The wrist of a palletizing robot (400 a year) hangs on a level pivot, and a rod keeps it upright; from the pivot's middle, x points forward, y left, z up. An 80 mm forearm tip, 84 wide, swings in it from 22° up to 100° down, and two 30 x 55 x 13 bearings with seals and caps (six M4 on 70) close at y = ±74. On the tool axis, x = 120, a reducer seats from below at z = -24 (86 spigot, twelve M4 on 102) and a 108 mm motor adapter from above at z = -7 (86 spigot, four M5 on 99); the rod's pin seats at x = 196, z = 120 on a face at y = -78 (18 spigot, eight M4 on 36), and pulls up to 1,830 N at y = -100, while the tool takes 300 N down and a cable bracket needs two M5 at x = 124, y = 66, z = -1 and 23. Should the forearm ever reach 28° up, 3.5° short of the rod's dead centre, a dog on its tip, 40 wide and reaching 46.5 mm from the pivot, must meet a ledge in the fork, which carries the wrist and its load from there on. The tool's hoses need two M6 in the underside at x = 62, y = ±34, and the body's front a 4 mm zero mark for the tool axis.

Pivot, tool axis and rod pin must keep their places to each other, so I make fork, motor well and horn one piece. It hangs at the end of the arm, where weight costs most: A356 aluminium, sand cast, with a core for the fork and well.

The well is 112 mm across at its floor and 113 mm at its rim, in a 129 mm body. That leaves an 8 mm wall, just under 7 mm at the fork's relief, and lets the 108 mm adapter drop in from above. The fork is 90 mm wide, 3 mm clear of the forearm on each side, and is relieved toward the well for the tip hanging 100° down.

Both ears are bored 55 mm straight through in line, so bearing and seal share one bore. The horn rises out of the body's side as a thick, tapering arm. Its rod pulls 22 mm beside the pin's face, which bends the boss with 1,830 x 0.022 = 40 N m, so the boss is 19 mm thick.

A small channel drains the well into the fork.

CAD program (build123d, mm):

```python
"""Wrist housing."""

import math
from functools import cache
from typing import NamedTuple
from build123d import *

X, Y, Z = Vector(1, 0, 0), Vector(0, 1, 0), Vector(0, 0, 1)
ORIGIN = Vector(0, 0, 0)
CUT = Mode.SUBTRACT
DRAFT = 1                # degrees, on castings and mouldings
STOCK = 2.5              # machining stock on sand castings
LEAD = 0.8               # lead-in chamfer of seats
MARK_W, MARK_DEPTH = 4, 1.5
PITCH = {3: 0.5, 4: 0.7, 5: 0.8, 6: 1, 8: 1.25, 10: 1.5, 12: 1.75}
CLEAR = {3: 3.4, 4: 4.5, 5: 5.5, 6: 6.6, 8: 9, 10: 11}
POINT = 0.182            # length of a 140 degree drill point over its diameter


class Holes(NamedTuple):
    """A pattern of like holes: spots lie on the face, way points out of the metal."""
    name: str
    spots: list
    way: Vector
    d: float
    depth: float
    kind: str = "drill"   # drill, ream or tap
    through: bool = True
    bore: tuple = None    # counterbore or spot face: diameter, depth
    sink: float = 0       # countersink diameter
    pitch: float = 0
    above: float = 0      # metal that stands over the face before drilling

    @property
    def core(self):
        return round(self.d - self.pitch + 0.001, 1) if self.kind == "tap" else self.d

    @property
    def drilled(self):
        return self.depth + (0 if self.through else 2 * self.pitch + 2 * (self.kind == "ream"))


class Seat(NamedTuple):
    """A faced and stepped bore: steps are (diameter, depth); those in fits are finished and have a lead-in."""
    name: str
    at: Vector
    way: Vector
    faced: float
    steps: tuple = ()
    fits: tuple = ()
    above: float = STOCK


class Mark(NamedTuple):
    """A milled slot, whose floor runs from start, in the air, to end. A 4 mm blade enters both zero marks of an axis at its zero."""
    start: Vector
    end: Vector
    way: Vector
    depth: float
    wide: float = MARK_W
    name: str = "zero mark"


def tapped(name, spots, way, d, depth, through=False, pitch=0, **more):
    return Holes(name, spots, way, d, depth, "tap", through, pitch=pitch or PITCH[d], **more)


def ring(centre, way, circle, count, start=0):
    """Points on a pitch circle square to an axis; angles count from +x toward +y, or toward +z on a level axis."""
    up = Z if abs(way.Y) > 0.5 else Y
    return [Vector(centre) + (X * math.cos(a) + up * math.sin(a)) * (circle / 2)
            for a in (math.radians(start + 360 * k / count) for k in range(count))]


def leaning(angle, r):
    """The point (x, z) of a side view that lies r from the axis, leaning forward from upright by angle."""
    return r * math.sin(math.radians(angle)), r * math.cos(math.radians(angle))


def facing(at, way):
    """The plane at a point whose normal is way."""
    return Plane(Vector(at), x_dir=Y if abs(way.X) > 0.9 else (X - way * way.X).normalized(), z_dir=way)


WRIST_OFFSET = 120
FRONT_PIN = Vector(196, 0, 120)
UPPER_ROD_Y = -100
CATCH_FLANK = 105
CATCH_R = (43, 46.5)
CATCH_W = 40
EYE_D = 60
HUB_BEARING = (30, 55, 13)
PIN_FACE = 22
PIN_SPIGOT_D = 18
PIN_CIRCLE = 36
PIN_BOSS_D = 56
HUB_D = 80
HUB_CAP_CIRCLE = 70
EAR_INNER, EAR_OUTER = 45, 74
WAVE_SEAT = -24
WAVE_SPIGOT_D = 86
WAVE_CIRCLE = 102
WELL_FLOOR = -7
ADAPTER_D = 108
ADAPTER_CIRCLE = 99
WRIST_D, WELL_D, WRIST_TOP, FORK_GAP, HORN_TURN, HORN_BACK = 129, 116, 35, 48, -42, -59
HORN = [(WAVE_SEAT - STOCK, WRIST_OFFSET, 0, WRIST_D / 2, WRIST_D / 2, 48), (2, WRIST_OFFSET, 0, WRIST_D / 2, WRIST_D / 2, 48),
        (35, 125, -3, 67, 69, 48), (62, 143, -21, 59, 63, 46),
        (88, 169, -44, 47, 36, 39), (108, 187, -58, 37, 19, 27), (130, 196, -65, 22, 7, 12)]
HORN_RAMP = [(-60, WRIST_TOP), (120, WRIST_TOP, 50), (168, 112), (168, 160), (-60, 160)]
HORN_SCOOP = [(-160, WRIST_TOP), (36, WRIST_TOP, 80), (92, 140), (92, 160), (-160, 160)]
FORK_RELIEF, WELL_DRAIN = [(0, -10), (FORK_GAP - 1, -10), (FORK_GAP + 12, 50), (0, 50)], (12, 8)
WRIST_BRACKET = Plane((WRIST_OFFSET + 4, 66, 11), x_dir=-X, z_dir=Y)
WRIST_SIDE, EAR_BLEND, HOSE_AT = 63.5, 8, (62, 34)
WRIST_BRACKET_SCREWS = [(0, -12), (0, 12)]


def slope(degrees):
    return math.tan(math.radians(degrees))


def outline(corners, inset=0):
    """The closed wire through corners (x, y) or (x, y, radius), moved inward by inset."""
    points = [Vector(c[0], c[1]) for c in corners]
    turning = math.copysign(1, sum(a.cross(b).Z for a, b in zip(points, points[1:] + points[:1])))
    ends = []
    for k, corner in enumerate(corners):
        u, v = (points[k] - points[k - 1]).normalized(), (points[(k + 1) % len(points)] - points[k]).normalized()
        turn = math.atan2(u.cross(v).Z, u.dot(v))
        at = points[k] + Z.cross(u + v) * (turning * inset / (1 + u.dot(v)))
        radius = max(corner[2] - inset * turning * math.copysign(1, turn), 0.5) if len(corner) > 2 else 0
        run = radius * math.tan(abs(turn) / 2)
        ends.append((at - u * run, u, at + v * run))
    edges = []
    for (start, way, end), (following, *_) in zip(ends, ends[1:] + ends[:1]):
        if (end - start).length > 1e-6:
            edges.append(Edge.make_tangent_arc(start, way, end))
        if (following - end).length > 1e-6:
            edges.append(Edge.make_line(end, following))
    return Wire(edges)


def sketch(corners, plane=Plane.XY, inset=0):
    return Face(plane * outline(corners, inset))


def oblong(width, height, radius, at=(0, 0)):
    return [(at[0] + u * width / 2, at[1] + v * height / 2, *([radius] if radius else [])) for u, v in ((-1, -1), (1, -1), (1, 1), (-1, 1))]


def half_section(corners):
    """A section (radius, z) to revolve about Z."""
    return sketch(corners, Plane.XZ)


def drafted(corners, plane, low, high, widest, draft=DRAFT, inset=0):
    """A prism from low to high along a plane's normal that has its outline at the level widest and leans in from there."""
    wire = corners if callable(corners) else lambda more: outline(corners, more)
    levels = sorted({low, high, min(max(widest, low), high)})
    return Solid.make_loft([plane.offset(h) * wire(inset + abs(h - widest) * slope(draft)) for h in levels], ruled=True)


def across(corners, y0, y1, widest=0, **more):
    """A drafted prism along y from a side view (x, z)."""
    return drafted(corners, Plane.XZ, -y1, -y0, -widest, **more)


def sideways(corners, reach=200):
    """A prism along y from a side view (x, z)."""
    return Solid.extrude(sketch(corners, Plane.XZ.offset(-reach)), -Y * 2 * reach)


def spun(corners, at=ORIGIN, way=Z):
    """A solid of revolution (radius, height) about way."""
    return facing(at, way) * Solid.revolve(half_section(corners), 360, Axis.Z)


def barrel(at, way, d, low, high, draft=0):
    """A cylinder along way, d across at low and leaning in toward high."""
    return spun([(0, low), (d / 2, low), (d / 2 - abs(high - low) * slope(draft), high), (0, high)], at, way)


def block(x0, x1, y0, y1, z0, z1):
    return Solid.make_box(x1 - x0, y1 - y0, z1 - z0, Plane((x0, y0, z0)))


def evened(rows, count):
    """Rows at even steps on curves that pass through the given ones and never overshoot them."""
    steps = [math.hypot(b[0] - a[0], max(abs(v - u) for u, v in zip(a[1:5], b[1:5]))) for a, b in zip(rows, rows[1:])]
    rates = [[(v - u) / h for u, v in zip(a, b)] for a, b, h in zip(rows, rows[1:], steps)]
    slopes = [rates[0], *([2 * p * q / (p + q) if p * q > 0 else 0 for p, q in zip(a, b)] for a, b in zip(rates, rates[1:])), rates[-1]]
    out = []
    for i in range(count):
        s, k = i * sum(steps) / (count - 1), 0
        while k < len(steps) - 1 and s > steps[k]:
            s, k = s - steps[k], k + 1
        t, h = s / steps[k], steps[k]
        out.append([round((1 + 2 * t) * (1 - t) ** 2 * a + t * (1 - t) ** 2 * h * p + t * t * (3 - 2 * t) * b + t * t * (t - 1) * h * q, 6)
                    for a, b, p, q in zip(rows[k], rows[k + 1], slopes[k], slopes[k + 1])])
    return out


def drill(*patterns):
    """Cuts hole patterns from the piece that is being built."""
    tools = []
    for holes in patterns:
        top, r, core = holes.above + 1, holes.d / 2, holes.core / 2
        if holes.bore:
            mouth = [(holes.bore[0] / 2, top), (holes.bore[0] / 2, -holes.bore[1]), (r, -holes.bore[1])]
        else:
            mouth = [(holes.sink / 2, top), (holes.sink / 2, 0), (r, r - holes.sink / 2)] if holes.sink else [(r, top)]
        if holes.through:
            foot = [(r, -holes.depth - 0.5), (0, -holes.depth - 0.5)]
        else:
            foot = [(r, -holes.depth), (core, -holes.depth)] * (core < r)
            foot += [(core, -holes.drilled), (0, -holes.drilled - POINT * holes.core)]
        tools += [spun([(0, top), *mouth, *foot], spot, holes.way) for spot in holes.spots]
    if tools:
        add(tools, mode=CUT)


def bore(*seats):
    """Faces and bores seats in the piece that is being built."""
    tools = []
    for seat in seats:
        top = seat.above + 0.5
        corners, level = [(0, top), (seat.faced / 2, top), (seat.faced / 2, 0)], 0
        for d, depth in seat.steps:
            corners += [(d / 2 + LEAD, -level), (d / 2, -level - LEAD)] if d in seat.fits else [(d / 2, -level)]
            corners.append((d / 2, -depth))
            level = depth
        tools.append(spun([*corners, (0, -level)], seat.at, seat.way))
    add(tools, mode=CUT)


def notch(*marks):
    """Mills slots into the piece that is being built."""
    for start, end, way, depth, wide, _ in marks:
        floor = Plane((start + end) / 2, x_dir=end - start, z_dir=way)
        extrude(sketch(oblong((end - start).length + wide, wide, wide / 2), floor), depth + STOCK + 1, dir=way, mode=CUT)


def on(plane, spots, lift=0):
    return [plane.from_local_coords((u, v, lift)) for u, v in spots]


def pin_seat(at, way, thick, above):
    """The face and the spigot bore that take a rod pin."""
    return Seat("pin seat", at, way, EYE_D + 4, ((PIN_SPIGOT_D, thick + 0.5),), (PIN_SPIGOT_D,), above)


def pin_holes(seat):
    return Holes("pin screw holes", ring(seat.at, Y, PIN_CIRCLE, 8), seat.way, CLEAR[4], seat.steps[0][1])


J4_AT = X * WRIST_OFFSET
HORN_FACE = UPPER_ROD_Y + PIN_FACE
WAVE_BORE = Seat("J4 unit seat", J4_AT + Z * WAVE_SEAT, -Z, WRIST_D + 4, ((WAVE_SPIGOT_D, WELL_FLOOR - WAVE_SEAT + 3),), (WAVE_SPIGOT_D,))
ADAPTER_SEAT = Seat("motor adapter seat", J4_AT + Z * WELL_FLOOR, Z, ADAPTER_D + 2, ((WAVE_SPIGOT_D, 3),), (WAVE_SPIGOT_D,))
EAR_SEATS = [Seat("pivot bearing seat", way * EAR_OUTER, way, HUB_D + 3, ((HUB_BEARING[1], EAR_OUTER - EAR_INNER + 1),), (HUB_BEARING[1],))
             for way in (-Y, Y)]
HORN_SEATS = [pin_seat(FRONT_PIN + Y * HORN_FACE, -Y, HORN_BACK - HORN_FACE, 12),
              Seat("pin screw face", FRONT_PIN + Y * HORN_BACK, Y, 48, above=45)]
EAR_THREADS = [tapped("cap threads", ring(seat.at, Y, HUB_CAP_CIRCLE, 6, 30), seat.way, 4, 13) for seat in EAR_SEATS]
WAVE_THREADS = tapped("J4 unit threads", ring(WAVE_BORE.at, Z, WAVE_CIRCLE, 12, 15), -Z, 4, 12.5)
ADAPTER_THREADS = tapped("motor adapter threads", ring(ADAPTER_SEAT.at, Z, ADAPTER_CIRCLE, 4, 30), Z, 5, WELL_FLOOR - WAVE_SEAT, True)
HOSE_THREADS = tapped("tool hose threads", [Vector(HOSE_AT[0], s * HOSE_AT[1], WAVE_SEAT) for s in (-1, 1)], -Z, 6, 12, bore=(12, 2), above=1)
WRIST_MARK = Mark(*(J4_AT + Vector(WRIST_D / 2 + out, 0, WAVE_SEAT + 10) for out in (MARK_W, MARK_W / 2 - MARK_DEPTH)), -Z, 10)
WRIST_BRACKET_THREADS = tapped("cable bracket threads", on(WRIST_BRACKET, WRIST_BRACKET_SCREWS), Y, 5, 14, True)


def horn_section(height, x, y, wide, deep, turn):
    points = [Vector(wide * math.cos(k * math.pi / 12), deep * math.sin(k * math.pi / 12)) for k in range(6, 30)]
    return Pos(x, y, height) * Rot(0, 0, turn) * Wire([Edge.make_spline(points, periodic=True, parameters=list(range(25)))])


@cache
def wrist_body():
    toward = Plane(J4_AT, x_dir=X.rotate(Axis.Z, HORN_TURN), z_dir=Z)
    with BuildPart() as wrist:
        add(Solid.make_loft([horn_section(*row) for row in evened(HORN, 16)]))
        fork = [(0, -37), (56, WAVE_SEAT - 0.5), (WRIST_OFFSET - 8, WAVE_SEAT - 0.5), (WRIST_OFFSET - 8, WRIST_TOP + 8), (0, WRIST_TOP + 8)]
        add(across(fork, -WRIST_SIDE, WRIST_SIDE))
        r, foot = HUB_D / 2 - 0.5, WRIST_SIDE - 0.5
        flare = [(0, foot), (r + EAR_BLEND + 2, foot), (r + 1.5, foot + 1.5, EAR_BLEND), (r, EAR_OUTER), (0, EAR_OUTER)]
        add([spun(flare, ORIGIN, way) & across(fork, -EAR_OUTER, EAR_OUTER, inset=0.3) for way in (Y, -Y)])
        add(toward * sideways(HORN_SCOOP), mode=CUT)
        add(sideways(HORN_RAMP), mode=CUT)
        for way in (Y, -Y):
            r = HUB_D / 2
            add(spun([(0, EAR_INNER), (r + 1, EAR_INNER), (r + 0.5, 63), (r, EAR_OUTER + STOCK), (0, EAR_OUTER + STOCK)], ORIGIN, way))
        add(barrel(FRONT_PIN, Y, PIN_BOSS_D + 2, HORN_FACE - STOCK, HORN_BACK + STOCK))
        add(WRIST_BRACKET * drafted(oblong(22, 44, 5), Plane.XY, -12, STOCK, -12, 3))
    return wrist.part


@cache
def wrist_room():
    """The cored fork, motor well and bores."""
    with BuildPart() as room:
        extrude(sketch(oblong(2 * FORK_GAP + 30, 2 * EAR_INNER, 6, (-15, 0)), Plane.XY.offset(-45)), 95, dir=Z)
        add(sideways(FORK_RELIEF, EAR_INNER - 1))  # clears the forearm when it hangs 100 degrees below level
        ledge = [leaning(CATCH_FLANK, CATCH_R[0]), leaning(CATCH_FLANK, FORK_GAP + 6), (FORK_GAP + 4, 14)]
        add(sideways(ledge, CATCH_W / 2 + 4), mode=CUT)
        add(block(0, WRIST_OFFSET - 52, -WELL_DRAIN[0] / 2, WELL_DRAIN[0] / 2, WELL_FLOOR - 1, WELL_FLOOR - 1 + WELL_DRAIN[1]))  # drain
        add(barrel(ORIGIN, Y, HUB_BEARING[1] - 5, -95, 95))
        floor, r, core = WELL_FLOOR + STOCK, WELL_D / 2, WAVE_SPIGOT_D / 2 - 3
        add(spun([(0, -30), (core, -30), (core, floor), (r - 2, floor, 1.5), (r, 150), (0, 150)], J4_AT))
    return room.part


with BuildPart() as wrist:
    add(wrist_body())
    add(wrist_room(), mode=CUT)
    add(WRIST_BRACKET * block(-15, 15, -26, 26, 0, 5), mode=CUT)
    bore(WAVE_BORE, ADAPTER_SEAT, *EAR_SEATS, *HORN_SEATS)
    notch(WRIST_MARK)
    drill(*EAR_THREADS, WAVE_THREADS, ADAPTER_THREADS, HOSE_THREADS, WRIST_BRACKET_THREADS, pin_holes(HORN_SEATS[0]))

result = wrist.part
```
